The lift shaft of a tote robot runs in two pillow blocks above a steel floor plate only 6 mm thick, and something has to carry each block: 600 pieces a year. A block's foot is 38 x 140 mm with two slots for M10 screws 105 mm apart, and the shaft's axis lies 36.5 mm above it. Between the blocks a gearbox 92 mm square hangs centred on the shaft and must clear the floor by at least 5 mm, and at the drive's peak the lift belts pull each block upward with 2.5 kN.

The gearbox reaches 46 mm below the axis, so with 5 mm of clearance the foot must stand at least 14.5 mm above the floor. I take 20 mm, which leaves 10.5 mm under the gearbox.

The same height solves the upward pull. The floor alone offers M10 screws 6 mm of thread; the pad offers 20. Each screw carries 1.25 kN, or about 22 MPa on its 58 mm² stress area.

A block this plain needs no more than a saw: bright flat bar of S235, 20 mm thick, sawn to 44 mm wide and to the foot's 140 mm, welded to the floor. It stands 3 mm beyond the foot on each long side. The two threads, 105 mm apart, are cut right through before welding, because afterwards the unbroken floor closes them from below. A jig screwed to both pads lines them up along the shaft while they are welded, and the slots in the blocks' feet take up the small error that is left.

CAD program (CadQuery, mm):

```python
"""Bearing pad."""

import cadquery as cq


def about(middle, step):
    return middle - step / 2, middle + step / 2


PAD = (44, 140, 20)
PILLOW_BOLTS = [(0, y) for y in about(0, 105)]


def make_bearing_pad():
    # A thread right through, drawn at its major diameter.
    return (
        cq.Workplane("XY")
        .box(*PAD, centered=(True, True, False))
        .faces(">Z")
        .workplane(origin=(0, 0, PAD[2]))
        .pushPoints(PILLOW_BOLTS)
        .hole(10)
    )


result = make_bearing_pad()
```
